On the side of a robot's wrist, nine screw heads lie in open counterbores that would fill with chips. They need a cover that looks tidy and comes off for service.
- Screws: three groups at 60, 180 and 300 degrees round the joint's axis. Each group has three counterbores of 18 mm on a radius of 59 mm, 20 degrees apart.
- The heads lie 5 mm below the flat aluminium face, which is free to a radius of 90 mm.
- The face will get a shallow pocket cut to suit the cover, with 0.3 mm of room round it. The cover must end flush and must not turn.
- A push-in button on the axis holds it. The button's stem is 39.9 mm and its shoulder 44 mm across.
- Coolant and chips, but no load. 40 a year.

Nothing loads this cover, so it can be a flat piece of black acetal sheet, which coolant does not rust. At 40 a year it is laser-cut, with no tool to pay for.

It is 3 mm thick. In a pocket of the same depth it lies flush, and its underside stays 2 mm above the screw heads.

A round disc would cover the screws but could turn in its pocket. I give it three lobes, one over each group, on a 60 mm hub; the pocket then holds it in position. Each lobe is a 44 mm wide arc on a radius of 61 mm, which overlaps the counterbores by more than 10 mm all round. The lobes end at radius 83 mm, inside the flat face.

The centre hole is 40.4 mm. The button's stem passes with 0.25 mm to spare on the radius, and its shoulder overlaps the rim by 1.8 mm.

The model, in build123d:

```python
"""Lobed cap."""

from build123d import *

R5_PILOT = 20
LOBE_CIRCLE = 61
LOBE_WIDTH = 44
LOBE_SWEEP = 19
LOBE_HUB = 30
LOBE_ANGLES = (60, 180, 300)
LOBE_DEPTH = 3


def laid(face, plane):
    return plane * face


def push(face, plane, depth, mode=Mode.ADD, taper=0):
    """Extrudes a flat face from the plane along its normal."""
    extrude(laid(face, plane), amount=depth, dir=plane.z_dir, taper=taper, mode=mode)


def round_face(r, at=(0, 0)):
    with BuildSketch() as sketch:
        with Locations(at):
            Circle(r)
    return sketch.sketch


def lobe_outline(grown=0):
    """Three lobes on a hub, one over each group of screws."""
    with BuildSketch() as sketch:
        Circle(LOBE_HUB + grown)
        for angle in LOBE_ANGLES:
            SlotArc(CenterArc((0, 0), LOBE_CIRCLE, angle - LOBE_SWEEP, 2 * LOBE_SWEEP, mode=Mode.PRIVATE), LOBE_WIDTH + 2 * grown)
            Rectangle(LOBE_CIRCLE, LOBE_HUB + 2 * grown, rotation=angle, align=(Align.MIN, Align.CENTER))
    return sketch.sketch


def lobed_cap_face():
    return lobe_outline() - round_face(R5_PILOT + 0.2)


with BuildPart() as cap:
    push(lobed_cap_face(), Plane.XY, LOBE_DEPTH)

result = cap.part
```
